Fumes leave a spin coater's bowl through an upright pipe that stands under the wafer's rim. Liquid thrown or dripping from the wafer must not get into it. Please design the cover for the pipe's top.

Datum: the pipe's upper shoulder, on its axis. Above it stands a stub with an M10 x 1 thread, 7 mm high. Below it the pipe is 18 mm thick, with two opposite 8 mm side openings centred 7 mm down. The bowl's floor is 17.8 mm or more below the shoulder, and the spinning wafer passes 17.5 mm above it. Nothing else stands within 40 mm of the axis.

About 50 l/min of air must pass with little resistance. The cover sees photoresist, PGMEA, acetone and isopropanol every day, and comes off by hand for cleaning. Quantity: 200 a year.

Resist will land on this cover daily, so I make it of PTFE, which the solvents leave alone and from which dried resist peels. It is a round part: skirt, ceiling and thread are turned in one chucking, then the roof.

The openings reach from 3 to 11 mm below the shoulder. The skirt hangs 12 mm down, so drops leave its edge below them, and at least 5.8 mm remains to the floor for the air.

The skirt's bore is 28 mm, which leaves a 5 mm gap round the pipe. That ring has 360 mm² against 100 mm² for the two openings, so the hood does not throttle the flow. The wall is 2 mm, for an outside of 32 mm.

The roof slopes from the rim up to the stub, so liquid runs off. It ends level with the stub's tip, 7 mm up and 10.5 mm under the wafer. The M10 x 1 thread runs through the full 7 mm.

The part in build123d (millimetres):

```python
"""Standpipe hood."""

from build123d import *

STANDPIPE_H = 40
HOOD_Z, HOOD_THREAD, HOOD_D, HOOD_BORE, HOOD_SKIRT, HOOD_EAVES = 33, (10, 1), 32, 28, 12, 3


def outline(*corners, plane=Plane.XY):
    """A polygon; a third number rounds that corner."""
    with BuildSketch(plane) as sketch:
        turn = sum(a[0] * b[1] - a[1] * b[0] for a, b in zip(corners, corners[1:] + corners[:1]))
        Polygon(*[c[:2] for c in (corners if turn > 0 else corners[::-1])], align=None)
        for corner in corners:
            if len(corner) == 3:
                fillet(sketch.vertices().sort_by_distance((*corner[:2], 0))[0], corner[2])
    return sketch.sketch


def profile(*corners):
    """Half the section of a turned piece, as radius and height."""
    return outline(*corners, plane=Plane.XZ)


hole, inner, rim, top = HOOD_THREAD[0] / 2, HOOD_BORE / 2, HOOD_D / 2, STANDPIPE_H - HOOD_Z
with BuildPart() as hood:
    revolve(profile((hole, 0), (inner, 0), (inner, -HOOD_SKIRT), (rim, -HOOD_SKIRT), (rim, HOOD_EAVES), (hole + 2, top), (hole, top)), Axis.Z)

result = hood.part
```
